At the end of a robot's hollow tool shaft, one vacuum line must be split to six suction cups, and the plate that carries the cups must be held square. Take the shaft's end as origin. The shaft is 20 mm in diameter with a 14 mm bore, through which the hose arrives at an M5 barbed fitting. It has two flats at right angles, 9 mm from its axis and centred 10 mm above its end. Six more M5 fittings lead to cups in two rows of three, 60 mm to either side and 65 mm apart. The cup plate is fixed by four M3 screws at ±14.5, ±14.5. Pressing on a stack loads the part with 150 N upward; the cups pull 92 N down. It is changed with the tool, and 500 are made a year.

One piece can be manifold, shaft clamp and plate mount together, so I mill it from 6061 bar, 37 mm square and 34 high.

A 20 mm socket, 16 mm deep, takes the shaft. The shaft's end rests on the socket's floor, so the 150 N passes straight into it. Two M5 set screws press on the flats; they square the block, carry the pull of the cups and release it quickly.

Below the socket three 4.2 mm channels run right through from side to side: two parallel, 9 mm either side of the middle, and one across them. Each end is an M5 port, so three drillings make all six outlets and no hole needs a plug. A short vertical hole joins the middle of the cross channel to the inlet port in the socket's floor, inside the shaft's bore.

The M3 threads sit in the corners, clear of the channels, and are repeated on top.

The part in OpenSCAD (millimetres):

```openscad
// Air block. Three crossing channels join the six ports to the one in the floor of the quill's socket.

$fn = 96;
eps = 0.01;

PITCH = [[3, 0.5], [5, 0.8]];
LEAD_IN = 0.5;
DRILL_POINT = 0.3;
BLOCK_THREAD = [3, 8];
QUILL_D = 20;
QUILL_FLAT = 9;
BLOCK = 37;
BLOCK_Z = 18;
BLOCK_TOP = 16;
BLOCK_EDGE = 1;
SET_SCREW = 5;
SET_SCREW_Z = 10;
// M5 ports and the plate's screws
PORT = 5;
PORT_Z = -8.5;
PORT_OFFSET = 9;
PORT_DEPTH = 5.5;
BLOCK_SCREW = 14.5;

BLOCK_SCREWS = [for (sx = [-1, 1], sy = [-1, 1]) [sx * BLOCK_SCREW, sy * BLOCK_SCREW]];

// [turn, across] of each port
PORTS = [[270, PORT_OFFSET], [0, 0], [90, -PORT_OFFSET], [270, -PORT_OFFSET], [180, 0], [90, PORT_OFFSET]];
CHANNELS = [for (k = [0, 1, 3]) PORTS[k]];

core = PORT - lookup(PORT, PITCH);

// A place on a side of the air block, z pointing out; turn 0 is the front.
module block_side(turn, across, z) {
    rotate([0, 0, turn])
        translate([across, -BLOCK / 2, z])
            rotate([90, 0, 0])
                children();
}

module hole(d, z0, z1) {
    translate([0, 0, z0])
        cylinder(d = d, h = z1 - z0);
}

// A bore with a lead-in at its mouth.
module seat(d, mouth, floor_z) {
    rotate_extrude()
        polygon([
            [0, mouth + LEAD_IN],
            [d / 2 + 2 * LEAD_IN, mouth + LEAD_IN],
            [d / 2, mouth - LEAD_IN],
            [d / 2, floor_z],
            [0, floor_z]
        ]);
}

// Blind thread along -z, drilled three pitches deeper.
module tapped(m, depth) {
    pitch = lookup(m, PITCH);
    core_r = (m - pitch) / 2;
    drilled = depth + 3 * pitch;
    rotate_extrude()
        polygon([
            [0, 0.5],
            [m / 2, 0.5],
            [m / 2, -depth],
            [core_r, -depth],
            [core_r, -drilled],
            [0, -drilled - 2 * core_r * DRILL_POINT]
        ]);
}

module air_block_outline() {
    hull() {
        square([BLOCK, BLOCK - 2 * BLOCK_EDGE], center = true);
        square([BLOCK - 2 * BLOCK_EDGE, BLOCK], center = true);
    }
}

difference() {
    translate([0, 0, -BLOCK_Z])
        linear_extrude(BLOCK_Z + BLOCK_TOP)
            air_block_outline();

    seat(QUILL_D, BLOCK_TOP, 0);

    for (p = CHANNELS)
        block_side(p[0], p[1], PORT_Z)
            hole(core, -BLOCK - eps, eps);

    for (p = PORTS)
        block_side(p[0], p[1], PORT_Z)
            hole(PORT, -PORT_DEPTH, eps);

    // port in the socket's floor
    hole(PORT, -PORT_DEPTH, eps);
    hole(core, PORT_Z, eps);

    for (turn = [0, 90])
        block_side(turn, 0, SET_SCREW_Z)
            hole(SET_SCREW, QUILL_FLAT - 1 - BLOCK / 2, eps);

    for (p = BLOCK_SCREWS) {
        translate([p[0], p[1], -BLOCK_Z])
            rotate([180, 0, 0])
                tapped(BLOCK_THREAD[0], BLOCK_THREAD[1]);
        translate([p[0], p[1], BLOCK_TOP])
            tapped(BLOCK_THREAD[0], BLOCK_THREAD[1]);
    }
}
```
